This piece hinges two folding wire handles to a camping pot. Take the pot's axis as datum, with x outward through the piece's middle and z = 0 at mid-height, 30 mm below the rim.

The pot's wall is 0.35 mm titanium, 48.6 mm in outside radius, and may not be pierced. Each handle turns on an upright axis at R50.25; the two axes are 14.5 mm apart round that arc. The handles are 3 mm titanium wire. Their ends come in from above and below on each axis, from legs centred at z = +23.5 and -24.5, with R3 bends on the centreline. Each handle must swing from the wall to at least 122.5 degrees.

In use the pair carries 30 N hanging on the pot's axis. The pot's wall begins to step outward at z = +25.4, and a cup's rim lies at z = -24.8. The hinge gets wet, hot and salty. 30,000 a year.

Since the wall can't be pierced, the wall itself becomes half of the bearing. The bracket is 0.6 mm titanium strip, which spot welds to the pot and resists salt. A die blanks it, curves it to R48.6 and presses two upright channels, open at the back.

Each channel's crown has a 1.6 mm inside radius. The wire gets 0.1 mm of play there and 0.15 mm at the wall, enough to turn without a pin. The flanks flare by 20 degrees, so the punch draws out freely.

At 42 mm high the bracket fits between the wire's legs, and its ends take 30 N x 50 mm / 42 mm = 36 N. The width of 47.5 mm gives each wing room for three welds, 17.5 mm from the middle and 16 mm apart. Two more go between the channels. Shallow coined dents, 3.5 mm across, mark all eight. The corners are rounded to 3 mm for the user's fingers.

The model, in CadQuery:

```python
"""Pot bracket."""

from math import degrees, hypot, radians, sin, tan
import cadquery as cq

POT_R = 48.6
STRIP = 0.6
BRACKET_W, BRACKET_H, BRACKET_CORNER = 47.5, 42, 3
HINGE_PITCH = 14.5
CHANNEL_FLARE, CHANNEL_ROOT = 20, 2 * STRIP
WALL_PLAY, CROWN_PLAY = 0.15, 0.1  # behind the wire and round it
WELD_D, WELD_DEPTH = 3.5, 0.1
WING_WELD_AT, WING_WELD_PITCH, WEB_WELD_PITCH = 17.5, 16, 14
WIRE_D = 3


def round_wall(radius, way, gap=0, z=0):
    """The place `way` round a wall from the bracket's middle and `gap` outside it; its x points outward."""
    return cq.Location((0, 0, 0), (0, 0, 1), degrees(way / radius)) * cq.Location((radius + gap, 0, z))


def hinge(radius, side):
    return round_wall(radius + WALL_PLAY + WIRE_D / 2, side * HINGE_PITCH / 2)


def channelled_cylinder(radius, skin):
    """The bracket's back (skin 0) or front (skin STRIP): the wall's cylinder with two ridges."""
    crown_r = WIRE_D / 2 + CROWN_PLAY + skin
    apex = crown_r / sin(radians(CHANNEL_FLARE))
    foot = (apex + WIRE_D) * tan(radians(CHANNEL_FLARE))
    base = cq.Workplane("XY", origin=(0, 0, -BRACKET_H))
    ridge = base.polyline([(apex, 0), (-WIRE_D, foot), (-WIRE_D, -foot)]).close().extrude(2 * BRACKET_H).val()
    # the cylinder's seam is turned away from the bracket
    body = base.circle(radius + skin).extrude(2 * BRACKET_H).rotate((0, 0, 0), (0, 0, 1), 180)
    for side in (1, -1):
        body = body.union(cq.Workplane(obj=ridge.moved(hinge(radius, side))))

    def reach(edge):
        return hypot(edge.Center().x, edge.Center().y)

    body = body.edges("|Z").filter(lambda e: reach(e) > radius + WIRE_D).fillet(crown_r)
    return (
        body.edges("|Z")
        .filter(lambda e: e.Center().x > 0 and reach(e) < radius + skin + 0.01)
        .fillet(CHANNEL_ROOT + STRIP - skin)
    )


def weld_marks(radius):
    """The dents of the spot welds: three on each wing and two between the channels."""
    spots = [(side * WING_WELD_AT, row * WING_WELD_PITCH) for side in (1, -1) for row in (1, 0, -1)]
    spots += [(0, row * WEB_WELD_PITCH / 2) for row in (1, -1)]
    mark = cq.Solid.makeCone(
        WELD_D / 2 - WELD_DEPTH,
        WELD_D / 2 + WELD_DEPTH,
        2 * WELD_DEPTH,
        pnt=cq.Vector(-WELD_DEPTH, 0, 0),
        dir=cq.Vector(1, 0, 0),
    )
    return [mark.moved(round_wall(radius, way, STRIP, z)) for way, z in spots]


radius = POT_R

chord = 2 * (radius + STRIP / 2) * sin(BRACKET_W / 2 / radius)
front, back, marks = channelled_cylinder(radius, STRIP), channelled_cylinder(radius, 0), weld_marks(radius)
outline = cq.Workplane("YZ").rect(chord, BRACKET_H).extrude(2 * radius).edges("|X").fillet(BRACKET_CORNER)
plate = front.cut(back).intersect(outline)
for mark in marks:
    plate = plate.cut(cq.Workplane(obj=mark))

result = plate
```
